Part of a fast rotor at 3,025 rpm: it holds the outer rings of a bearing pair in the rotor's steel bell. Distances run rearward from the rear bearing's face.

Requirements:
- Press on the outer ring only: 32 mm outside, 28.2 mm inside.
- The bell's bore is 31.99 mm up to 0.1 mm behind the bearing's face, then a 33.2 mm relief to 1.6 mm, then a female thread 33 × 0.5 to 4.8 mm.
- A fixed ring, Ø28, stands inside and must not be touched.
- A disc closes the bell at 5.1 mm.
- Take 315 N of thrust.
- Be tightened and released from the rear.
- Add little inertia, since the rotor reverses at every stroke.
- 1,000 a year.

Low inertia points to aluminium, and a fine thread on a thin ring to a strong grade: 7075-T6. The ring is turned, nose and thread in one chucking, and its wrench slots are milled.

The 29.4 mm bore clears the fixed ring by 0.7 mm all round and still leaves a band of the outer ring to press on. The nose, 31.6 mm across and 1 mm long, passes through the relief into the mouth of the bearing's bore without touching it.

Behind the nose are 3.4 mm of thread, of which about 2.8 mm engages the bell. The whole ring is 4.4 mm long and stops 0.7 mm short of the disc.

Two opposite slots, 3 mm wide and 1 mm deep, are cut in one pass across the rear face. A tube wrench reaches them over the fixed ring.

The model, in FreeCAD:

```python
"""Clamp ring. The origin is the middle of its rear face; z runs forward, and the nose meets the bearing at z = 4.4."""

import FreeCAD as App
import Part
from FreeCAD import Vector

EDGE = 0.3  # broken edges
CLAMP_THREAD = (33, 0.5)
CLAMP_BORE, CLAMP_T, CLAMP_NOSE_D, CLAMP_NOSE = 29.4, 4.4, 31.6, 1  # clamps the outer rings
CLAMP_SLOT_W, CLAMP_SLOT_DEEP = 3, 1  # for a tube wrench


step = CLAMP_T - CLAMP_NOSE
ring = Part.makeCylinder(CLAMP_THREAD[0] / 2, step)
ring = ring.makeChamfer(EDGE, [e for e in ring.Edges if abs(e.CenterOfMass.z - step) < 1e-3])
ring = ring.fuse(Part.makeCylinder(CLAMP_NOSE_D / 2, CLAMP_T)).removeSplitter()
ring = ring.cut(Part.makeCylinder(CLAMP_BORE / 2, CLAMP_T + 2, Vector(0, 0, -1)))
ring = ring.cut(Part.makeBox(2 * CLAMP_THREAD[0], CLAMP_SLOT_W, CLAMP_SLOT_DEEP, Vector(-CLAMP_THREAD[0], -CLAMP_SLOT_W / 2, 0)))

result = ring.removeSplitter()
Part.show(result)
```
